- We need 60 a year of a bracket under a power distribution box's top cover, for the fans' socket, a thermostat and the cover's safety cord.
- Datum: socket axis, its forward seat face and the cover's flat underside; sides as seen from the front.
- Socket: M20 thread, axis 26 mm below the cover, flat 9 mm lower. A 26 mm nut sits behind, the plug's screw ring in front.
- Cover: holes for M3 screws, 31 mm left and right, 36.5 mm behind the seat face, and 31 mm right, 12 mm behind it.
- Thermostat: 15 mm disc, 28 mm left of the socket axis, facing rearward. M3 screws 12 mm above and below its centre; ears end 4 mm further out.
- Cord clip: 1.5 mm wire, 29 mm right, 36 mm below the cover. The opened cover, 3 kg, may hang from it.
- Clean room, alcohol, 54 °C, no flaking.

Everything hangs from a flat cover and faces front or rear, so one bend is enough: an 80 × 46 mm plate and a 44 mm flange at its front.

- **1.52 mm DC01 steel, laser cut, bent, tumbled and nickel plated.** The laser cuts the socket's flatted hole without a special punch. Paint could flake.
- **Socket hole of 20.5 mm with a flat 9.25 mm from its centre.** The flat stops the socket from turning when the plug's ring is tightened.
- **Flange depth.** The thermostat's lower ear ends 42 mm below the cover, which leaves 2 mm of sheet.
- **Five 4.2 mm holes for pressed M3 nuts.** The bare sheet would give only three turns of thread.
- **A 5 mm hole for the clip**, with 5.5 mm of sheet below. The cover's 29 N, 38 mm down, gives at most 1.1 Nm. Over 36 mm, half the width less a nut hole, that is about 80 MPa, against 140 MPa yield.

CAD program (CadQuery, mm):

```python
"""Fan bracket, drawn upside down: +x is right, +y forward and +z down.

The origin lies on the cover's underside, 26 mm above the socket axis and 23 mm behind the seat face.
"""

import math
import cadquery as cq

T = 1.52                                # 16 gauge sheet
BRACKET_SCREWS = [(64, -83.5), (126, -83.5), (126, -108)]
CLINCH = {3: (4.2, 6.3, 1.5)}           # hole, body, height
OUTLET_D = 20
KEY_FLAT = 1
BRACKET_AT, BRACKET, BRACKET_DROP = (95, -97), (80, 46, 44), 26
THERMOSTAT_X = -28
THERMOSTAT_PITCH = 24
TETHER_BY_SOCKET = (29, -10)
TETHER_HOLE = 5

width, depth, height = BRACKET
face = depth / 2

# The sheet with its edge turned up
bracket = (
    cq.Workplane("YZ")
    .moveTo(-face, 0)
    .lineTo(face - 2 * T, 0)
    .tangentArcPoint((2 * T, 2 * T))
    .lineTo(face, height)
    .lineTo(face - T, height)
    .lineTo(face - T, 2 * T)
    .tangentArcPoint((-T, -T))
    .lineTo(-face, T)
    .close()
    .extrude(width / 2, both=True)
)

# Clinch nuts for the screws through the top cover
cover_nuts = (
    cq.Workplane("XY")
    .pushPoints([(x - BRACKET_AT[0], BRACKET_AT[1] - y) for x, y in BRACKET_SCREWS])
    .circle(CLINCH[3][0] / 2)
    .extrude(T)
)

# Hole with a flat, which keeps a receptacle from turning
socket = cq.Workplane("XZ", origin=(0, face, BRACKET_DROP))
radius = OUTLET_D / 2 + 0.25
flat = OUTLET_D / 2 - KEY_FLAT + 0.25
half_chord = math.sqrt(radius**2 - flat**2)
keyed_hole = (
    socket
    .moveTo(-half_chord, flat)
    .threePointArc((0, -radius), (half_chord, flat))
    .close()
    .extrude(T)
)

tether_eye = (
    socket
    .center(TETHER_BY_SOCKET[0], -TETHER_BY_SOCKET[1])
    .circle(TETHER_HOLE / 2)
    .extrude(T)
)

# Clinch nuts for the thermostat
thermostat_nuts = (
    cq.Workplane("XZ", origin=(0, face, BRACKET_DROP))
    .pushPoints([(THERMOSTAT_X, s * THERMOSTAT_PITCH / 2) for s in (-1, 1)])
    .circle(CLINCH[3][0] / 2)
    .extrude(T)
)

result = bracket.cut(cover_nuts).cut(keyed_hole).cut(tether_eye).cut(thermostat_nuts)
```
